Please design the piece that joins a window robot's grip to its deck and gives the fingers room. We need 30,000 a year.

Datum: robot centre, with z from the glass and y to the rear.

- Deck: 2 mm thick, top at z 64, with an opening 79 x 175, corner radius 27. Six bosses hang from it at x ±46, y -55, 0 and 55. Their tips are 6 across at z 54.5 and bored for 2.9 mm screws.
- Grip: its trim sits at z 79. A spigot 1.2 deep measures 27.9 x 123.3 outside and swells to 40.3 wide in the middle. Four bosses for the same screws end at z 74, at x ±8.5, y -28 and 50.
- Switch board: 24 x 22 and 1.6 thick, centred at y -48, underside at z 75. Its holes for 2.2 x 6.5 mm screws are at x ±8.5, y -41; its wires leave downward at y -56.5 and end in a plug 9.9 x 3.9.
- A fan motor 28 across stands on the centre line up to z 70.7.

A hand pulls the grip with 130 N. Spray water falls on the outside.

The pull has to pass from four grip bosses to six deck bosses, round a motor that stands higher than the deck. I mould dish and pedestal in one piece of ABS, with walls of about 2 mm. Only the dish's rim is thicker, up to 3.8 mm where it meets the flange, so sink marks may show there.

The pedestal is hollow from below. Its shelf at z 72 to 74 clears the motor by 1.3 mm and takes the four grip screws. Its outline swells to 45 mm in the middle, which keeps a wall round the grip's spigot.

Round it lies a dish 3 mm deep with 30 mm side radii. This leaves 18 mm of height under the grip for fingers. A flange reaches 4 mm under the deck, so the pull presses it against the deck. Left bare, the two faces would let spray that enters the 0.2 mm gap round the rim creep on to the electrics below. So the flange's upper face gets an unbroken bead of neutral-cure silicone, 2 mm wide, and is screwed to the deck while the bead is wet. The bead passes between the opening and the cups' bores, where the flange still has 3.2 mm for it. To take the dish off again, one has to cut the bead.

Six cups fit over the deck's bosses with 0.2 mm play all round. Even without the flange's help, each would carry only 130 / 6 = 22 N through its 2 mm floor. Two screw posts and two rests carry the switch board, and a 15 x 7 mm slot passes its wires and plug.

The part in CadQuery (millimetres):

```python
"""Handle well."""

import math
import cadquery as cq

WALL = 2
DRAFT = 1
RIB_DRAFT = 0.6
PLAY = 0.2
LEAD_IN = 0.4
SKIN_LEFT = 1.4  # floor of a blind screw hole
PASS = 3.2
BOSS = 6
SMALL_L = 6.5
SMALL_PILOT = 1.75
SMALL_BOSS = 4.8
DECK_Z = 64
CEILING_Z = DECK_Z - WALL
BOSS_Z = 54.5  # tips of the bosses under the deck
WELL_SIZE, WELL_Z, DISH_R, WELL_FLANGE = (79, 175, 27), 61, 30, 4
WELL_SCREWS = [(side * 46, y) for side in (-1, 1) for y in (-55, 0, 55)]
PEDESTAL = (16.3, 64, 22.5, 34, 3)  # half width, half length, half width and half length of the bulge, corner radius
SHELF_Z = 74
RIM_Z = 79
CAP_SCREW_X, CAP_SCREW_Y = 8.5, (-28, 50)
CAP_SCREWS = [(side * CAP_SCREW_X, y) for side in (-1, 1) for y in CAP_SCREW_Y]
BUTTON_Y = -48
KEY_BOARD_Z = 75
KEY_SCREWS = [(-8.5, 7), (8.5, 7)]  # from the button's middle
KEY_WIRES_Y = -8.5
BOARD_T = 1.6
SIDES = (-1, 1)


def lean(height, draft=DRAFT):
    return abs(height) * math.tan(math.radians(draft))


def grown(size, by):
    return size[0] + 2 * by, size[1] + 2 * by, size[2] + by


def rounded(z, height, width, length, radius, at=(0, 0)):
    return (
        cq.Workplane("XY", origin=(*at, z))
        .rect(width, length)
        .extrude(height)
        .edges("|Z")
        .fillet(radius)
    )


def cones(spots, z0, z1, d0, d1):
    (low, d_low), (high, d_high) = sorted([(z0, d0), (z1, d1)])
    if d0 == d1:
        pin = cq.Solid.makeCylinder(d0 / 2, high - low)
    else:
        pin = cq.Solid.makeCone(d_low / 2, d_high / 2, high - low)
    return (
        cq.Workplane("XY", origin=(0, 0, low))
        .pushPoints(spots)
        .eachpoint(lambda loc: pin.moved(loc), True, combine=True)
    )


def posts(spots, root, tip, d):
    """Drafted round posts or pockets, d across at the tip."""
    return cones(spots, root, tip, d + 2 * lean(tip - root, RIB_DRAFT), d)


def holes(spots, z0, z1, d):
    return cones(spots, z0, z1, d, d)


def pilots(spots, mouth, floor, d):
    """Drafted holes for tapping screws, d across where the thread bites."""
    wide = d + 0.08
    neck = mouth + math.copysign(LEAD_IN, floor - mouth)
    lead_in = cones(spots, mouth, neck, wide + 2 * LEAD_IN, wide)
    return lead_in.union(cones(spots, neck, floor, wide, wide - 2 * lean(floor - mouth, RIB_DRAFT)))


def waisted(z, size, inset=0):
    """The handle's outline: a bar that swells in the middle."""
    half, length, bulge, span, corner = size
    radius = (span**2 + (bulge - half) ** 2) / (2 * (bulge - half)) - inset
    waist = math.sqrt(radius**2 - (radius - bulge + half) ** 2)
    x, y, r = half - inset, length - inset, max(corner - inset, 0.5)
    return (
        cq.Workplane("XY", origin=(0, 0, z))
        .moveTo(x, r - y)
        .lineTo(x, -waist)
        .threePointArc((bulge - inset, 0), (x, waist))
        .lineTo(x, y - r)
        .tangentArcPoint((x - r, y), relative=False)
        .lineTo(r - x, y)
        .tangentArcPoint((-x, y - r), relative=False)
        .lineTo(-x, waist)
        .threePointArc((inset - bulge, 0), (-x, -waist))
        .lineTo(-x, r - y)
        .tangentArcPoint((r - x, -y), relative=False)
        .lineTo(x - r, -y)
        .tangentArcPoint((x, r - y), relative=False)
        .close()
        .val()
    )


def dish(wall=0):
    """The hollow round the pedestal."""
    blend = math.sqrt(DISH_R**2 - (DISH_R - DECK_Z + WELL_Z) ** 2)
    hollow = rounded(WELL_Z - wall, 2 * DISH_R, *grown(WELL_SIZE, DISH_R + wall - blend - 1))
    return hollow.faces("<Z").edges().fillet(DISH_R + wall)


def key_spots(spots):
    return [(x, BUTTON_Y + y) for x, y in spots]


flange_z = CEILING_Z - 1.8
well = (
    dish(WALL)
    .intersect(cq.Workplane("XY").box(200, 300, flange_z, centered=(True, True, False)))
    .union(rounded(flange_z, CEILING_Z - flange_z, *grown(WELL_SIZE, WELL_FLANGE)))  # a bead of silicone on top seals it to the deck
    .union(rounded(CEILING_Z, WALL, *grown(WELL_SIZE, -PLAY)))
    .cut(dish())
)

# cups that take the shell's bosses
well = (
    well.union(posts(WELL_SCREWS, CEILING_Z, BOSS_Z - WALL, BOSS + 3.2))
    .cut(posts(WELL_SCREWS, CEILING_Z, BOSS_Z, BOSS + 2 * PLAY))
    .cut(holes(WELL_SCREWS, BOSS_Z, BOSS_Z - WALL, PASS))
)

# pedestal, hollow above and below its shelf
pedestal = cq.Solid.makeLoft(
    [
        waisted(WELL_Z, PEDESTAL, -0.8),
        waisted(WELL_Z + 0.3, PEDESTAL, -0.25),
        waisted(WELL_Z + 1, PEDESTAL),
        waisted(RIM_Z, PEDESTAL, lean(RIM_Z - WELL_Z)),
    ],
    True,
)
below = cq.Solid.makeLoft(
    [
        waisted(WELL_Z - WALL, PEDESTAL, WALL),
        waisted(SHELF_Z - WALL, PEDESTAL, WALL + lean(SHELF_Z - WELL_Z)),
    ],
    True,
)
above = cq.Solid.makeLoft(
    [waisted(SHELF_Z, PEDESTAL, WALL + 0.25), waisted(RIM_Z, PEDESTAL, WALL + 0.15)],
    True,
)
well = (
    well.union(pedestal)
    .cut(below)
    .cut(above)
    .cut(holes(CAP_SCREWS, SHELF_Z, SHELF_Z - WALL, PASS))
)

# seats of the button board, and the way for its plug
floor = KEY_BOARD_Z + BOARD_T - SMALL_L - 0.6
well = (
    well.union(posts(key_spots(KEY_SCREWS), SHELF_Z - WALL, floor - SKIN_LEFT, SMALL_BOSS))
    .union(posts(key_spots(KEY_SCREWS), SHELF_Z, KEY_BOARD_Z, SMALL_BOSS))
    .union(posts(key_spots([(side * 10, -5) for side in SIDES]), SHELF_Z, KEY_BOARD_Z, 2.5))
    .cut(pilots(key_spots(KEY_SCREWS), KEY_BOARD_Z, floor, SMALL_PILOT))
    .cut(rounded(SHELF_Z, -WALL, 15, 7, 1, (0, BUTTON_Y + KEY_WIRES_Y)))
)

result = well
```
